Rear wall for a control cabinet, 60 a year. It closes a folded shell 693 mm wide and 825 mm high, and is welded to its side walls.

Measure from the lower near corner, seen as x along and z up. A 172 mm fan is mounted outside at (157, 468); it needs a 144 mm opening and four M4 screws on a 162 mm circle, the first at 45°. Inside, a duct covers the wall's full width from z = 368 to 823, and the fan blows into it. The air must get out again through this wall, under an outer hood that covers z = 631 to 823. The fan's wires enter the closed room below the duct through an M12 terminal at (157, 313). A removable hood over the fan is held by four M5 screws at x = 80 and 613, z = 27 and 585. The fan's and the hood's threads must be reachable from outside only; the terminal's nut goes on from inside, through the cabinet's door.

The shell's folds stiffen the edges, so the wall can be a flat sheet of DC01, 1.5 mm thick, cut by laser in one go. DC01 welds and coats well.

Sheet this thin holds no thread, and a loose nut behind it can't be held from outside once the shell is welded. So the fan's four holes are 5.4 mm and the hood's four 6.4 mm, for M4 and M5 clinch nuts pressed in from inside beforehand.

The outlet is 22 upright slots, 130 by 8 mm, between z = 658 and 788, where the upper hood covers them. Together they open 22,600 mm², against 16,300 mm² for the fan's opening, so they don't choke it. They are 13 mm apart, which leaves 5 mm bars. The terminal's hole is 12.4 mm and lies 55 mm below the duct, in the closed room.

CAD program (CadQuery, mm):

```python
"""Cabinet back. The brief's lower near corner lies at x = 673, y = 72, and its z runs along y here; the outer face is at z = 0."""

import math
import cadquery as cq

SHEET = 1.52
CAB_NEAR = 673
CAB_FAR = 1366
CAB_FOOT = 72
CAB_ROOF = 897
HOOD_SPLIT = 644
FAN_AT, FAN_TERMINAL = (830, 540), (830, 385)
HOOD_FLOOR = 112
HOOD_LUG = 13
HOOD_SCREWS = [(y, z) for z in (HOOD_SPLIT + HOOD_LUG, HOOD_FLOOR - HOOD_LUG) for y in (CAB_NEAR + 80, CAB_FAR - 80)]


def polar(r, angle):
    return r * math.cos(math.radians(angle)), r * math.sin(math.radians(angle))


def bolt_circle(d, count, first=None):
    first = 180 / count if first is None else first
    return [polar(d / 2, first + 360 * k / count) for k in range(count)]


def about(centre, points):
    return [(centre[0] + x, centre[1] + y) for x, y in points]


FAN_SCREWS = bolt_circle(162, 4)

back = (
    cq.Workplane("XY", origin=(CAB_NEAR, CAB_FOOT, 0))
    .box(CAB_FAR - CAB_NEAR, CAB_ROOF - CAB_FOOT, SHEET, centered=False)
    .edges("|Z")
    .fillet(1)
    .faces(">Z")
    .workplane(origin=(0, 0, 0))
    .pushPoints([FAN_AT])
    .hole(144)
    .pushPoints(about(FAN_AT, FAN_SCREWS))
    .hole(5.4)
    .pushPoints(HOOD_SCREWS)
    .hole(6.4)
    .pushPoints([FAN_TERMINAL])
    .hole(12.4)
    .center(1040, 795)
    .rarray(13, 1, 22, 1)
    .slot2D(130, 8, 90)  # air outlet
    .cutThruAll()
)

result = back
```
